- Where it sits: over the bearing pair in the elbow of a robot arm. It holds the outer rings, sets their preload and keeps grease in.
- Datum: the housing's face, outward positive.
- Housing: bore 110 mm, face about 171 mm across, six M8 threads on a 144 mm circle.
- Outer ring: its face lies at −3.5 mm; a shim ring of 90 × 110 mm, nominally 0.5 mm, is chosen at assembly.
- Turning inside: a 70 mm washer and its screw head, up to +12.8 mm.
- Old grease has to leave here during greasing, past both bearings.
- Thrust: up to 10 kN, when the robot swings hard with its load drawn in.
- Yearly need: 400.

Two things pull the shape apart: the cap must press on a ring 3 mm inside the housing, and clear a screw that stands 12.8 mm outside it. So it is a hat, turned from a slice of C45 with its spigot and shoulder in one chucking.

The spigot is 109.94 mm across and 3 mm deep, and meets the shim. Its 100 mm bore leaves a rim that presses only on the outer ring. The bore runs on to +14 mm, which clears the screw head by 1.2 mm, under an 8 mm top.

The flange is 168 mm across and 8 mm thick. With 10 kN at the spigot and the screws 17 mm further out, it bends at about 46 MPa. An M10 × 1 plug in the middle of the top opens the way for old grease. Liquid sealant, which isn't drawn, goes under the flange and on the plug's thread, since metal on metal alone would let grease weep out.

The model, in CadQuery:

```python
"""Elbow cap."""

import cadquery as cq

LEAD = 1  # lead-in chamfer
PLAY = 0.06
SHIM = 0.5  # DIN 988 shim rings, picked at assembly, set the preload of each pair of taper roller bearings
SCREW_CLEARANCE = 9  # M8
PLUG_D = 10
FAR_FORK = 168  # the face of the far cheek, which takes a pair of bearings
BEARING_OD, BEARING_WIDE = 110, 23.75  # 30212, the catalogue's sizes
CAP_THICK = 8
ELBOW_SEAT = 117

PAIR_MIDDLE = ELBOW_SEAT + BEARING_WIDE
FLANGE_D, HAT_D, HAT = 168, 112, 22
RECESS_D = 100
START = PAIR_MIDDLE + BEARING_WIDE + SHIM - FAR_FORK  # its shim sets the pair, whose thrust stays within this one cheek


def make_elbow_cap():
    flange = cq.Workplane("XY").circle(FLANGE_D / 2).extrude(CAP_THICK).edges("%CIRCLE").chamfer(LEAD)
    spigot = (
        cq.Workplane("XY")
        .circle((BEARING_OD - PLAY) / 2)
        .extrude(START)
        .faces("<Z")
        .edges()
        .chamfer(-START / 4)
    )
    hat = cq.Workplane("XY").circle(HAT_D / 2).extrude(HAT).faces(">Z").edges().chamfer(LEAD)
    recess = (
        cq.Workplane("XY", origin=(0, 0, START))
        .circle(RECESS_D / 2)
        .extrude(HAT - CAP_THICK - START)
    )
    cap = (
        flange.union(spigot)
        .union(hat)
        .cut(recess)
        .faces("<Z")
        .edges(cq.selectors.RadiusNthSelector(0))
        .chamfer(LEAD)
    )

    # flange screws
    cap = (
        cap.copyWorkplane(cq.Workplane("XY", origin=(0, 0, CAP_THICK)))
        .polarArray(72, 0, 360, 6)
        .hole(SCREW_CLEARANCE)
    )
    # plug thread
    return cap.copyWorkplane(cq.Workplane("XY", origin=(0, 0, HAT))).hole(PLUG_D)


result = make_elbow_cap()
```
